- End plate of a sampler's cross axis: it holds two guide shafts and the fixed end of the lead screw.
- Datum: x from the housing's front edge, z from the bench. The inner face is at y = 263; the housing wall is 23 mm further out.
- Shafts: 15.96 mm diameter with M5 threads in their ends, at x = 48 and 134, z = 232. Each must enter the plate by 3 mm.
- Screw: runs in a 608 bearing (8 x 22 x 7 mm) at x = 98, z = 232, under an outside cap.
- Sheet panels close the frame at x = 33, x = 153 and z = 22 and fasten to the plate. Floor and front are one sheet, bent with an inside radius of 2 mm. Up to z = 28 the housing's rear wall stands in the plate's way, with its inner face at x = 150.5.
- A position switch sits inside at x = 106, z = 217. A lamp lead is clipped outside near z = 300 and passes inward below z = 200.
- Loads: 38 N down on the front shaft, 21 N up on the rear one, 96 N along the screw.
- Annual need 1,000, in acid vapour.

Shafts and screw must share one accurate plate, or the carriage binds. I cut it from 8 mm 6061 plate by laser and then bore the seats. Anodising alone doesn't protect it: acid that condenses on it below about pH 4 dissolves the film. Before the plate is made, its finish must gain a coat of epoxy paint over the anodising, with seats and threads masked.

The bearing sets the thickness. A 7 mm pocket from outside leaves a 1 mm shoulder with a 19 mm bore, which holds only the outer ring. The cap's screws stand 16 mm above and below it. The shaft seats are 16 mm bores, 3 mm deep, sunk from the inner face, with clearance holes behind them for M5 screws.

The panels fasten into the plate's edges: eight M4 threads, 12 mm deep, with 2 mm of metal on each side. This needs no brackets.

Three windows take out metal where nothing is mounted. The middle one, from z = 148 to 196, lets the lamp lead through. Small tapped holes take the switch at x = 106 and the lead's clip at z = 300.

CAD program (build123d, mm):

```python
"""Left plate. The program's x is the brief's x and its y the brief's z; its z runs inward from the outer face, so the inner face is at z = 8."""

from build123d import *

DEPTH = 155
BED = 20  # underside of the floor panel
PANEL_BACK = 31
LEAD_IN = 0.5  # chamfer at the mouth of the seats
SHEET = 2
PLATE_T = 8
PLATE_TOP = 350
PLATE_FRONT, PLATE_REAR, PLATE_FOOT = PANEL_BACK + SHEET, DEPTH - SHEET, BED + SHEET
FRONT_ROW, FLOOR_ROW, REAR_ROW = (45, 185, 338), (55, 130), (66, 200, 338)  # M4 in the plates' edges
LOW_WINDOW, MID_WINDOW, TOP_WINDOW = (55, 131, 45, 132, 10), (55, 131, 148, 196, 10), (55, 131, 268, 332, 10)
LEAD_CLIP = (4, 52, 300)
CLIP_REACH = 8
SHAFT_D, SHAFT_SEAT, GUIDE_Z, FRONT_SHAFT, MAIN_SHAFT, SCREW_X = 16, 3, 232, 48, 134, 98
CARRIAGE_T = 28
CARRIAGE_UNDER = GUIDE_Z - CARRIAGE_T / 2
BEARING, BEARING_LIP = (8, 22, 7), 19  # 608; bore of the shoulders that hold its outer ring
CAP_HOLES = 16
FLAG_T = 1.5
X_SENSOR = (106, CARRIAGE_UNDER - FLAG_T / 2)
PITCH, CLEAR = {3: 0.5, 4: 0.7, 5: 0.8, 6: 1.0}, {3: 3.4, 4: 4.5, 5: 5.5}
EDGE_TAP = (4, 12)


def shape(rect):
    """The sketch of a rounded rectangle."""
    u0, u1, v0, v1, r = rect
    with BuildSketch() as sketch:
        with Locations(((u0 + u1) / 2, (v0 + v1) / 2)):
            RectangleRounded(u1 - u0, v1 - v0, r) if r else Rectangle(u1 - u0, v1 - v0)
    return sketch.sketch


def rod(at, way, d, length, d_end=None):
    """A cylinder or cone from a point along a direction."""
    plane = Plane(origin=at, z_dir=way)
    return Solid.make_cone(d / 2, d_end / 2, length, plane) if d_end else Solid.make_cylinder(d / 2, length, plane)


def turned(points):
    """A solid of revolution about z through (radius, z) points."""
    with BuildPart() as body:
        with BuildSketch(Plane.XZ):
            Polygon(*points, align=None)
        revolve(axis=Axis.Z)
    return body.part


def stand(at, way=(0, 0, 1), x=None):
    """The place of a piece whose z axis points that way."""
    return Plane(origin=at, z_dir=way, x_dir=x).location


X, Y, Z = (1, 0, 0), (0, 1, 0), (0, 0, 1)
NX = (-1, 0, 0)
NZ = (0, 0, -1)
CUT = Mode.SUBTRACT


def seat(at, way, d, depth):
    """A flat-bottomed bore with a lead-in."""
    return stand(at, way) * turned([(0, 0), (d / 2 + LEAD_IN, 0), (d / 2, LEAD_IN), (d / 2, depth), (0, depth)])


def drill_depth(size, depth):
    return depth + 3 * PITCH[size]


def tapped(at, way, size, depth):
    """A blind tapped hole: the thread, and the tap drill's hole below it."""
    core, deep = (size - PITCH[size]) / 2, drill_depth(size, depth)
    return stand(at, way) * turned([(0, 0), (size / 2, 0), (size / 2, depth), (core, depth), (core, deep), (0, deep + 0.6 * core)])


LEAD_CLIP_SCREW = (LEAD_CLIP[1] - LEAD_CLIP[0] / 2 - CLIP_REACH, LEAD_CLIP[2])


def plate_outline(windows):
    """An end plate's blank, sketched in (x, z)."""
    with BuildSketch() as blank:
        Polygon((PLATE_FRONT + 4, PLATE_FOOT), (PLATE_REAR - 8, PLATE_FOOT), (PLATE_REAR, PLATE_FOOT + 14), (PLATE_REAR, PLATE_TOP),
                (PLATE_FRONT, PLATE_TOP), (PLATE_FRONT, PLATE_FOOT + 4), align=None)
        for window in (LOW_WINDOW, *windows, TOP_WINDOW):
            add(shape(window), mode=CUT)
    return blank.sketch


def plate_edge_holes():
    """Mouth and direction of the M4 holes in an end plate's edges."""
    middle = PLATE_T / 2
    return ([((PLATE_FRONT, z, middle), X) for z in FRONT_ROW] + [((x, PLATE_FOOT, middle), Y) for x in FLOOR_ROW]
            + [((PLATE_REAR, z, middle), NX) for z in REAR_ROW])


CAP_SCREWS = [(SCREW_X, GUIDE_Z + s * CAP_HOLES) for s in (-1, 1)]


def end_plate(windows, inner, way):
    """What both end plates share; inner is the z of the face toward the carriage, way points into the plate."""
    with BuildPart() as plate:
        extrude(plate_outline(windows), amount=PLATE_T, dir=Z)
        for x in (FRONT_SHAFT, MAIN_SHAFT):
            add(seat((x, GUIDE_Z, inner), way, SHAFT_D, SHAFT_SEAT), mode=CUT)
            add(rod((x, GUIDE_Z, 0), Z, CLEAR[5], PLATE_T), mode=CUT)
        add(rod((SCREW_X, GUIDE_Z, 0), Z, BEARING_LIP, PLATE_T), mode=CUT)
        add(seat((SCREW_X, GUIDE_Z, PLATE_T - inner), -Vector(way), *BEARING[1:]), mode=CUT)
        for x, z in CAP_SCREWS:
            add(rod((x, z, 0), Z, 3, PLATE_T), mode=CUT)
        for at, along in plate_edge_holes():
            add(tapped(at, along, *EDGE_TAP), mode=CUT)
    return plate.part


with BuildPart() as plate:
    add(end_plate([MID_WINDOW], PLATE_T, NZ))
    add(rod((*X_SENSOR, 0), Z, 3, PLATE_T), mode=CUT)
    add(rod((*LEAD_CLIP_SCREW, 0), Z, 4, PLATE_T), mode=CUT)

result = plate.part
```
